A soft bumper is held under a laminate plate by two M3 button-head screws at 0.6 N m. If the screws pressed on the bumper itself, it would creep and they would come loose. Each needs a washer that lets the screw clamp hard on the plate while the bumper is only nipped.

Heights are measured down from the plate's underside, on the screw's axis. The bumper's floor is 1.2 mm thick, with a 4.7 mm hole that should grip the washer. Below it a recess 7.2 mm across is open to the bumper's underside at 3.2 mm. The head is 5.7 mm across and 1.65 mm high and must not stand out of the recess, because the bumper scrapes along the ground.

Wet grass and grit get in, and the plate that is flown is carbon fibre laminate. With two per craft, 4,000 a year.

The washer is a collar with a flange, turned from aluminium 6061, which does not rust and cuts quickly at this size. It is anodised, because bare aluminium corrodes where it touches wet carbon fibre.

The collar is 4.8 mm across, 0.1 mm over the bumper's hole, so it stays in place before the screw goes in. It is 1.0 mm long against a 1.2 mm floor: the screw's force goes through metal to the plate, and the 7 mm flange presses the soft floor by just 0.2 mm.

The flange is 0.9 mm thick, with a 6 mm cup that sinks the head by 0.4 mm. That leaves 0.5 mm of metal under the head, which then ends at 1.0 + 0.5 + 1.65 = 3.15 mm, only 0.05 mm inside the recess. A soft moulding varies by more than that and the ground wears it, so the head can stand out. Before the parts are made, the bumper's underside must go from 3.2 to 3.5 mm, with the floor left at 1.2 mm; the head then lies 0.35 mm inside.

At 0.6 N m the screw pulls about 0.6/(0.2 × 0.003) = 1,000 N. The collar's ring has 10 mm², so it presses the laminate with 100 MPa. That is high, and creep there has to be tested.

The model, in FreeCAD:

```python
"""Bumper washer. z = 0 is the plate's underside, and z points down to the ground."""

import FreeCAD as App
import Part
from FreeCAD import Vector

SQUEEZE = 0.2
M3_HOLE = 3.2
WASHER_FLOOR = 0.5
WASHER_CUP = 6
CUP_WASHER_D, CUP_WASHER_H = 7, 0.9
COLLAR_D = 4.8  # reaches through the bumper's floor, so that the screw clamps metal on laminate
BUMPER_FLOOR = 1.2
floor = BUMPER_FLOOR

collar = floor - SQUEEZE
washer = Part.makeCylinder(COLLAR_D / 2, collar)
washer = washer.fuse(Part.makeCylinder(CUP_WASHER_D / 2, CUP_WASHER_H, Vector(0, 0, collar)))
washer = washer.cut(Part.makeCylinder(M3_HOLE / 2, collar + CUP_WASHER_H + 2, Vector(0, 0, -1)))
washer = washer.cut(Part.makeCylinder(WASHER_CUP / 2, CUP_WASHER_H, Vector(0, 0, collar + WASHER_FLOOR)))

result = washer.removeSplitter()
Part.show(result)
```
